A hydraulic cylinder helps to hold up a robot's arm. This part is its rear pivot: it joins the cylinder's end cap to a fixed pin and rocks by about 20°.

Datum: the pin's axis.
- Pin: 40 mm, with 56.4 mm free between the boss behind it and its head. A plain bush, 44 mm outside and 40 mm long, runs on it.
- End cap: an M24 stud 36 mm long with a 38 mm shoulder, which must seat 68 mm from the pin's axis, less what is faced off to bring the accumulators upright. Its 124 mm flange begins 74 mm from that axis.
- Pull: up to 82 kN, changing with every move of the arm.
- The stud is drawn up to about 110 kN.
- The cap carries the cylinder's two accumulators, by way of four tie rods set in a square. They must stand one above the other once the stud is tight.
- Indoors, dusty, painted surroundings.
- Production: 25 a year.

The cap leaves little choice of diameter. Its shoulder needs a flat 40 mm across at 68 mm from the axis. For that flat to be complete, the outside radius must be at least √(68² + 20²) = 70.9 mm, and the cap's flange, which comes up to 0.75 mm nearer when the flat is faced off, limits it to 73.25. So the eye is a plain disc of 144 mm, turned from S355, with a 40 mm spot face sunk 4 mm into its rim.

It is 56 mm wide, which leaves 0.4 mm of side play on the pin. The bore is 44 mm for the pressed-in bush; on the bush, 82,000 / (40 × 40) gives 51 MPa.

Beside the bore there are two sections of 50 × 56 mm, stressed with 15 MPa. The M24 thread runs through into the bore, so it can be tapped right through. The stud ends 10 mm short of the bush.

The thread alone doesn't set the angle at which the cap comes tight: with the spot face left at 68 mm, the accumulators could end up as much as 45° off. So the spot face is cut deeper at assembly, until they stand right with the stud fully drawn up: by 0.01 mm for every 1.2° that the cap still has to turn. The tie rods fit at every quarter turn, which is 0.75 mm of the 3 mm pitch, so no more than that comes off. The shoulder then seats 67.25 mm from the pin's axis at the least, and the stud still ends 9.25 mm short of the bush. The gap between the rim and the cap's flange shrinks from 2 mm to 1.25 mm at the least.

The part in OpenSCAD (millimetres):

```openscad
// Rear eye.

$fn = 192;

eps = 0.01;

BUSH_D = 44;
EYE_D = 144;
length = 56;
edge = 1;
REAR_FLAT = 68;  // the flat is cut up to 0.75 deeper at assembly, until the accumulators stand one above the other

POCKET_D = 40;
NUT_D = 24;
NUT_END = 17;  // x at which the tapped hole ends, inside the bore

r = EYE_D / 2;
bore = BUSH_D / 2;
middle = length / 2;

// The turned ring, every standing edge chamfered.
module ring() {
    rotate_extrude()
        polygon([
            [r - edge, 0], [r, edge], [r, length - edge], [r - edge, length],
            [bore + edge, length], [bore, length - edge], [bore, edge], [bore + edge, 0]
        ]);
}

// A round hole of d along x, from x0 to x1, at mid-height.
module hole(d, x0, x1) {
    translate([x0, 0, middle])
        rotate([0, 90, 0])
            cylinder(d = d, h = x1 - x0);
}

difference() {
    ring();
    hole(POCKET_D, REAR_FLAT, r + eps);
    hole(NUT_D, NUT_END, REAR_FLAT + eps);
}
```
